A drone's camera turns about a vertical pan axis, with wires that twist inside. It needs a hard stop, yet must turn well beyond a half circle each way. A loose piece between the fixed and the turning side is to make that possible.
- Travel: at least 320° each way, stopped before 340°.
- It runs round a neck 14 mm across. To get there it must pass a flange 17 mm across with two flats 12 mm apart.
- Turning side: a peg 3 mm wide, from radius 12.5 to 16.4 mm.
- Fixed side: a finger 20° wide, from radius 17.5 to 18.8 mm.
- Height between the two sides: 2 mm.
- The motor pushes with up to 0.12 N m. No lubrication, outdoors.
- 20,000 a year.

One fixed stop allows less than a turn in all. A loose ring with a single spoke adds its own travel: the peg pushes the spoke round until the spoke meets the finger.

The spoke is 14° wide. Against the 20° finger the ring can swing 180 - 17 = 163° each way. The peg adds 180° less 7° for half the spoke and 7° for half its own width. Together that makes 329°, between the two limits.

The spoke reaches to radius 18.8 mm, so peg and finger both meet it, while the 22 mm hub stays inside both. A 14.3 mm hole runs on the neck. It is crossed by a slot of 12.2 × 17.2 mm, through which the flange passes.

Everything is flat, so the ring is pierced and blanked from 1.2 mm stainless sheet, which leaves 0.8 mm of height free. At radius 18 mm, 0.12 N m is only 7 N.

The part in CadQuery (millimetres):

```python
"""Pan stop ring."""

from math import cos, radians, sin
import cadquery as cq

NECK_AF = 12
NECK_FLANGE = (17, 1.2)
HOUSING_D = 38
STOP_RING = (14.3, 22, 1.2)
STOP_SPOKE = 14


def polar(r, angle):
    return (r * cos(radians(angle)), r * sin(radians(angle)))


def stop_ring_outline():
    r, tip = STOP_RING[1] / 2, HOUSING_D / 2 - 0.2
    hub = [polar(r / cos(radians(20)), angle) for angle in range(130, 411, 40)]
    spoke = [polar(reach, 90 + side * STOP_SPOKE / 2) for reach, side in ((r + 0.3, -1), (tip, -1), (tip, 1), (r + 0.3, 1))]
    points = spoke + hub
    return (
        cq.Sketch()
        .polygon(points + points[:1])
        .vertices()
        .filter(lambda v: v.Center().y > r)
        .fillet(0.6)
        .reset()
        .vertices()
        .filter(lambda v: v.Center().y < r - 1)
        .fillet(r - 0.1)
        .reset()
    )


def stop_ring_holes():
    """It runs on the neck of the pan motor's bell, and passes over the flats of its flange."""
    bore = cq.Workplane("XY").circle(STOP_RING[0] / 2).extrude(STOP_RING[2])
    flats = (
        cq.Workplane("XY")
        .rect(NECK_AF + 0.2, NECK_FLANGE[0] + 0.2)
        .extrude(STOP_RING[2])
        .edges("|Z")
        .fillet(3)
    )
    return bore.union(flats)


result = (
    cq.Workplane("XY")
    .placeSketch(stop_ring_outline())
    .extrude(STOP_RING[2])
    .cut(stop_ring_holes())
)
```
